- Needed: 40 a year, to keep sand and water off the screw that holds a rover's wheel.
- Datum: z = 0 on the end face of the wheel's aluminium hub, +z outward.
- The hub's nose is 15 mm across outside, with a 12.5 mm bore.
- The screw head in the bore ends at z = −4.3 and must not be touched.
- A notch 4 mm wide and 1 mm deep crosses the nose's end face, for a flat blade.
- Outward there are 16 mm before the wheel's rim.
- It carries no load, but it turns with the wheel, gets knocked by stones, and must stay in by itself.
- Students take it out and refit it by hand whenever a wheel comes off.

A thread would fill with sand, so the cap pushes in and one O-ring both holds and seals it. A 10 × 1.5 mm ring sits in a groove 10.1 mm in diameter and 2 mm wide. In the 12.5 mm bore the gap is 1.2 mm, which squeezes the cord by 0.3 mm, or 20%.

The plug is 12.4 mm across, so it slides in freely. It is 3.8 mm long, which leaves 0.5 mm over the screw head. Its 14 mm flange stops on the hub's end face and stays inside the nose's edge, where stones could catch it. It is 1 mm thick and bridges the notch, so a blade can lift it.

Acetal turns cleanly, does not rust and will not scratch the anodised bore. The cap is grooved and parted from rod in one holding, then faced.

The model, in FreeCAD:

```python
"""Wheel cap."""

import FreeCAD as App
import Part
from FreeCAD import Vector

WHEEL_HUB_BORE = 12.5
WHEEL_CAP_D, WHEEL_CAP_T, WHEEL_CAP_L = 14, 1, 3.8
O_GROOVE_D = 10.1
O_GROOVE_W = 2
O_GROOVE_Z = -2.8
CAP_PLUG_D = WHEEL_HUB_BORE - 0.1
WHEEL_CAP = [(0, -WHEEL_CAP_L), (CAP_PLUG_D, -WHEEL_CAP_L, 0.3), (CAP_PLUG_D, O_GROOVE_Z), (O_GROOVE_D, O_GROOVE_Z), (O_GROOVE_D, O_GROOVE_Z + O_GROOVE_W), (CAP_PLUG_D, O_GROOVE_Z + O_GROOVE_W),
             (CAP_PLUG_D, 0), (WHEEL_CAP_D, 0), (WHEEL_CAP_D, WHEEL_CAP_T, 0.3), (0, WHEEL_CAP_T)]


def chamfered(corners):
    """The points (radius, z) of a half section."""
    spots, points = [Vector(c[0] / 2, 0, c[1]) for c in corners], []
    for k, corner in enumerate(corners):
        sides = (spots[k - 1], spots[(k + 1) % len(spots)])
        points += [spots[k] + (side - spots[k]).normalize() * corner[2] for side in sides] if len(corner) > 2 else [spots[k]]
    return points


def half_section(corners):
    points = chamfered(corners)
    return Part.Face(Part.makePolygon(points + points[:1]))


cap = half_section(WHEEL_CAP).revolve(Vector(0, 0, 0), Vector(0, 0, 1), 360)

result = cap
Part.show(result)
```
